In the middle of an air curtain, a motor and its mains parts stand between two fan wheels. Design the piece that carries them and separates them from the outlet air. Quantity: 8,000 a year. Datum: x from mid-length, y up from the unit's lower edge, z from the wall.

It joins the inside of a 0.8 mm galvanised back sheet at z = 16.8. The roof is at y = 208.4, and the wheels start at x = ±70.

The motor's cradle stands on it, with M4 screws at x = ±35, y = 100 and 140. Motor and wheels weigh 36 N, acting downward at z = 117, and turn at 22.5 Hz; the mount must not resonate there. A control box takes 3.5 mm screws from behind at x = ±28, y = 158. M3 screws enter from the front at x = −55, 9 and 55, y = 70. The outlet liner rests at z = 70, with M4 screws at x = ±40, y = 43. A 3.6 mm cable tie holds a lead on the lower wall at z = 44.

The load is small but high: 36 N acts 98 mm above the mounting face. That is 3.5 N·m, or 44 N of pull in each of two cradle screws 40 mm from the other pair. Stiffness matters more than strength, so I fold a tray from 2 mm galvanised steel. In bending, 2 mm is about 16 times as stiff as the 0.8 mm sheet behind it. I estimate the motor's rocking at 41 Hz, still to be tested.

The cheeks' outer faces stand at x = ±65, leaving 5 mm to the wheels. The lower wall closes the bay against the outlet and ends in a shelf whose top is at z = 70, under the liner.

The thickness also gives M3 four turns of thread and M4 nearly three, so the front screws need no nuts. Two 4.5 mm holes, 13 mm apart, take the tie.

The tray is turret punched, tapped and bent, with reliefs at the corners. It is spot welded to the back sheet and powder coated with it, threads masked.

CAD program (CadQuery, mm):

```python
"""Bay wall."""

import cadquery as cq

SIDES = (-1, 1)
CLEAR = {2.9: 3.2, 3: 3.4, 3.5: 4, 4.2: 4.5}  # holes for ISO 1478 tapping screws and M3; the largest also passes M4
SHEET = 0.8
BACK = 16
FLOOR = BACK + SHEET
AXIS_Y = 120
THROAT = 70
BAY, BAY_Y = 65, (52, 206)
TRAY, CHEEK, BAY_LIP, BAY_SCREWS = 2, 82, 17, [(-40, 43), (40, 43)]
DECK, TRAY_FOLD, TRAY_RELIEF = FLOOR + TRAY, 1.5 * TRAY, 2 * TRAY + 0.5  # DECK: the bay's floor
TIE_Z, TIE_SPAN, TIE_HOLE = 44, 13, 4.5
CRADLE_SCREWS = [(x, y) for x in (-35, 35) for y in (-20, 20)]
BOX_Y = 177
BOX_SCREWS = [(-28, -19), (28, -19)]
TRANSFORMER_AT, TRANSFORMER_HOLES, CAPACITOR_AT, CAPACITOR_HOLE = (32, 70), 46, (-30, 70), -25
DECK_SCREWS = [*[(TRANSFORMER_AT[0] + s * TRANSFORMER_HOLES / 2, TRANSFORMER_AT[1]) for s in SIDES], (CAPACITOR_AT[0] + CAPACITOR_HOLE, CAPACITOR_AT[1])]
BOX_HOLES = [(x, BOX_Y + y) for x, y in BOX_SCREWS]
INNER, OUTER = TRAY_FOLD - TRAY / 2, TRAY_FOLD + TRAY / 2  # radii of a fold's two faces


def holes(plane, origin, d, places):
    """Pins that pierce the sheet that lies at the plane."""
    return cq.Workplane(plane, origin=origin).pushPoints(places).circle(d / 2).extrude(2.5, both=True)


def bay_line():
    """The floor, the wall and its lip."""
    front, back = BAY_Y[0], BAY_Y[0] + TRAY
    lip, under = front + TRAY / 2 - BAY_LIP, THROAT - TRAY
    outline = [
        (BAY_Y[1], FLOOR), (front, FLOOR), (front, under), (lip, under),
        (lip, THROAT), (back, THROAT), (back, DECK), (BAY_Y[1], DECK),
    ]
    nearest = cq.selectors.NearestToPointSelector
    return (
        cq.Workplane("YZ").polyline(outline).close().extrude(BAY - TRAY_RELIEF, both=True)
        .edges(nearest((0, front, FLOOR))).fillet(OUTER)
        .edges(nearest((0, back, DECK))).fillet(INNER)
        .edges(nearest((0, back, THROAT))).fillet(OUTER)
        .edges(nearest((0, front, under))).fillet(INNER)
    )


def bay_cheeks():
    """The floor and the two cheeks."""
    near, far = BAY_Y[0] + TRAY_RELIEF, BAY_Y[1]
    middle, length = (near + far) / 2, far - near
    inside = (
        cq.Workplane("XY", origin=(0, middle, DECK))
        .box(2 * (BAY - TRAY), length, CHEEK - DECK, centered=(True, True, False))
        .edges("|Y and <Z").fillet(INNER)
    )
    return (
        cq.Workplane("XY", origin=(0, middle, FLOOR))
        .box(2 * BAY, length, CHEEK - FLOOR, centered=(True, True, False))
        .edges("|Y and <Z").fillet(OUTER)
        .cut(inside)
    )


floor = (0, 0, DECK)
# a stiff tray: the motor rocks on it at about 41 Hz, well above the fan's 22.5
result = (
    bay_line()
    .union(bay_cheeks())
    .cut(holes("XY", floor, CLEAR[4.2], [(x, AXIS_Y + y) for x, y in CRADLE_SCREWS]))
    .cut(holes("XY", floor, CLEAR[3.5], BOX_HOLES))
    .cut(holes("XY", floor, 3, DECK_SCREWS))  # tapped M3
    .cut(holes("XY", (0, 0, THROAT), 4, BAY_SCREWS))  # tapped M4
    .cut(holes("XZ", (0, BAY_Y[0], 0), TIE_HOLE, [(s * TIE_SPAN / 2, TIE_Z) for s in SIDES]))
)
```
